Each side brush of a floor sweeper hangs with its gearmotor from a small lifting linkage, and this piece joins motor to linkage; two per machine make 600 a year. Taking the brush's axis as datum, the gearmotor stands on top with a 90 mm square face, a 36 mm spigot and four M6 on a 104 mm circle, while two upright steel cheeks, 3 mm thick and 22.2 mm apart, are welded on between 52 and 85 mm behind the axis. Motor and brush weigh about 5 kg, doubled over bumps, and a kerb can push the bristles with 68 N, 134 mm below the piece. It works in grit and splashes close to the floor.

The motor's face and the cheeks' feet share one plane, so a flat plate does the job. I laser-cut it from 4.76 mm mild steel, weld the cheeks on and powder coat them together.

The front is a 92 mm square that backs the whole gearbox face. Behind it the plate tapers to a 42 mm wide end, 90 mm from the axis, which carries the cheeks and leaves weld room outside them.

The critical line lies between motor and cheeks, where the plate is about 88 mm wide. The kerb push gives 9.1 N m and the doubled weight 4.8 N m, together about 42 MPa. The 36.3 mm hole centres the motor on its spigot, so the four 6.6 mm screw holes only clamp.

CAD program (CadQuery, mm):

```python
"""Carrier plate."""

import cadquery as cq

T3 = 4.76
GEARBOX_CIRCLE = 104

result = (
    cq.Workplane("XY")
    .polyline([(46, -46), (46, 46), (21, 90), (-21, 90), (-46, 46), (-46, -46)])
    .close()
    .extrude(T3)
    .edges("|Z")
    .edges("not <Y")
    .fillet(4)
    .edges("|Z and <Y")
    .fillet(10)
    .faces(">Z")
    .workplane(origin=(0, 0, T3))
    .hole(36.3)
    .faces(">Z")
    .workplane(origin=(0, 0, T3))
    .polarArray(GEARBOX_CIRCLE / 2, 45, 360, 4)
    .hole(6.6)
)
```
